Two folding blades must be carried on top of a drone's motor, each on a pivot 21 mm from the motor's axis. The motor offers a face 22 mm across with a 3.96 mm centring pin and two M3 threads 6 mm to either side, on a line square to the pivots; each blade has a root 17 mm across and 4.4 thick with an 8.25 mm bore, and with its washers and spring it needs 6 mm under a cover plate that M3 by 8 screws hold on from above. At 4,600 rpm each blade pulls outward with about 0.8 kN, the pair lifts at most 37 N and takes 0.9 N m, and 800 hubs are needed a year.

The blades' outward pull is the load that counts here, far above lift or torque. I mill plate and pivots from one piece of 6061, so there is no pressed or screwed joint in that path.

Each pivot is a post 8 mm across and 6 mm high, with an M3 thread down its middle for the cover plate's screw. If the post stood alone, 0.8 kN at 2.7 mm above the plate would give 2,160 N mm / 49 mm³ = 44 MPa at its foot, far under the alloy's yield of about 275. The cover plate ties the tops as well.

The plate is 4 mm thick. Its outline follows a 22 mm circle over the motor's face and 16 mm circles at the pivots, joined by tangents, so no metal lies where no load runs. A 4 mm bore centres it on the pin, and two 3.4 mm holes take the motor's screws.

The part in CadQuery (millimetres):

```python
"""Hub yoke."""

from math import sqrt
import cadquery as cq

CLEAR = {2: 2.4, 2.5: 2.9, 3: 3.4, 3.9: 4.3, 4: 4.5}    # clearance holes
SHAFT_PILOT_D = 4
PIVOT_X = 21
HUB_D = 22
HUB_END_D = 16
YOKE_T = 4
HUB_GAP = 6
HUB_SCREW_Y = 6
PIVOT_D = 8

PIVOTS = [(-PIVOT_X, 0), (PIVOT_X, 0)]
YOKE_SCREWS = [(0, -HUB_SCREW_Y), (0, HUB_SCREW_Y)]

# The outline: round hub and ends, joined by tangents
r0, r1 = HUB_D / 2, HUB_END_D / 2
s = (r0 - r1) / PIVOT_X
c = sqrt(1 - s * s)
hub_x, hub_y = r0 * s, r0 * c
end_x, end_y = PIVOT_X + r1 * s, r1 * c

yoke = (
    cq.Workplane("XY")
    .moveTo(end_x, -end_y)
    .threePointArc((PIVOT_X + r1, 0), (end_x, end_y))
    .lineTo(hub_x, hub_y)
    .threePointArc((0, r0), (-hub_x, hub_y))
    .lineTo(-end_x, end_y)
    .threePointArc((-PIVOT_X - r1, 0), (-end_x, -end_y))
    .lineTo(-hub_x, -hub_y)
    .threePointArc((0, -r0), (hub_x, -hub_y))
    .close()
    .extrude(YOKE_T)
)

# Pivot bosses
yoke = (
    yoke.faces(">Z").workplane(origin=(0, 0, 0))
    .pushPoints(PIVOTS).circle(PIVOT_D / 2).extrude(HUB_GAP)
)

# Pivot, shaft and screw holes
top = yoke.faces(">Z").workplane(origin=(0, 0, 0))
result = (
    top.pushPoints(PIVOTS).hole(3)
    .faces(">Z").workplane(origin=(0, 0, 0))
    .pushPoints([(0, 0)]).hole(SHAFT_PILOT_D)
    .faces(">Z").workplane(origin=(0, 0, 0))
    .pushPoints(YOKE_SCREWS).hole(CLEAR[3])
)
```
